Job: close the outer end of a greased plain bearing, and give the fitter somewhere to put the grease gun.

The bearing sits in a steel ring, 98 outside and 70 inside, whose face is flush with the side of the machine. The ring has four M6 threads, 14 deep, on an 84 mm circle at 45° to the vertical. The shaft inside stops 10 short of that face and turns slowly through about 105°. Grease has to reach the space in front of it through a standard M6 nipple with a 4.5 mm shank, on the centre line.

There is no end load from the shaft, only the pressure of greasing. Dust and weld spatter outside. Two per machine, 120 a year.

With no load from the shaft, this is a flat disc: laser-cut from 4.76 mm S235 and painted.

The nipple sets the thickness. The 4.5 mm shank holds over its whole length and doesn't come through. The shaft's end is 10 away in any case.

At 98 across, the disc covers the whole ring. Its four 6.6 mm holes lie on the 84 circle and keep 3.7 mm of metal to the edge. An M6 × 16 screw then reaches 11 into the 14 mm threads.

The face towards the bearing stays plain, so the 10 mm space in front of the shaft serves as the grease chamber.

CAD program (CadQuery, mm):

```python
"""Trunnion cover."""

import cadquery as cq

T5 = 4.76
THREADS = {3: (0.5, 3.4, 5.5, 2.5), 4: (0.7, 4.5, 7, 3), 6: (1, 6.6, 10, 5), 8: (1.25, 9, 13, 6), 10: (1.5, 11, 16, 8), 12: (1.75, 13.5, 18, 10), 16: (2, 17.5, 24, 14)}
SEAT_D = 98
COVER_PCD = 84
COVER_SCREWS = 4

result = (
    cq.Workplane("XY")
    .circle(SEAT_D / 2)
    .extrude(T5)
    .faces(">Z")
    .workplane(origin=(0, 0, T5))
    .polarArray(COVER_PCD / 2, 45, 360, COVER_SCREWS)
    .hole(THREADS[6][1])
    .faces(">Z")
    .workplane(origin=(0, 0, T5))
    .hole(6)  # grease nipple
)
```
